Three shaft ends in a lapping machine need the same retaining piece, so 180 a year. Each shaft stops 1 to 2 mm inside the face of its hub and has two M8 threads, 10 mm either side of centre. Measure outward from the hub's face.

- A pinion with a 50 mm bore, its edge broken by 1 mm; its keyway reaches 28.8 mm from the centre. A gear slides along its teeth when a lift moves. Should it seize, the lift's 3.7 kN pushes the pinion off the shaft.
- A drum with a 42 mm bore, at the bottom of a recess 68 mm across and 15.2 mm deep under a flat cap. Screw heads and 0.5 mm lock washers must fit in there too.
- A reducer's hollow shaft, bore 45 mm and 65 mm across, turning close inside a fixed housing.

All three start and brake under load. Grease and some damp.

One disc can serve all three ends if it suits the tightest limits of each. It is turned and parted from C45 bar, drilled in a jig and blackened.

Its 64 mm diameter stays inside the 65 mm hollow shaft, so it can't rub on the housing, and fits the drum's recess with 2 mm round it. On the pinion it still bears on a ring 6 mm wide and covers the keyway, so the key can't creep out.

It is 6 mm thick. With lock washer and M8 head that makes 14.5 mm in the 15.2 mm recess. If the gear seizes, half the force acts 18.5 mm from the line of the screws: 1,850 x 18.5 / (46 x 6²/6) = 124 MPa, which C45 carries. The screws can load it harder, because the disc spans the gap over the shaft's end. At a usual 16 N m each M8 pulls some 10 kN: 10,000 x 18.5 / 276 = 670 MPa, twice what C45 bears before it stays bent. So they must be tightened to 5 N m only, and set with medium thread locker. Each then pulls 3.1 kN, which makes 208 MPa, and the pair still outpulls the lift's 3.7 kN.

Two 9 mm holes off centre take the screws, so starting and braking can't turn the disc and undo them. The outer face has its rim chamfered.

The part in FreeCAD (millimetres):

```python
"""End washer."""

import FreeCAD as App
import Part
from FreeCAD import Vector

LEAD_IN = 1
END_SCREWS = [(0, -10), (0, 10)]  # a pair in each shaft's end, which reversing can't undo
END_WASHER_T = 6
CLEARANCE = {8: 9}  # clearance hole diameter by screw size

d = 64
m = 8
height = END_WASHER_T
at = END_SCREWS

# the disc, with its top edge chamfered
washer = Part.makeCylinder(d / 2, height - LEAD_IN)
lead_in = Part.makeCone(d / 2, d / 2 - LEAD_IN, LEAD_IN, Vector(0, 0, height - LEAD_IN))
washer = washer.fuse(lead_in).removeSplitter()

# clearance holes for the screws
holes = [Part.makeCylinder(CLEARANCE[m] / 2, height + 2, Vector(x, y, -1)) for x, y in at]
result = washer.cut(holes)

Part.show(result)
```
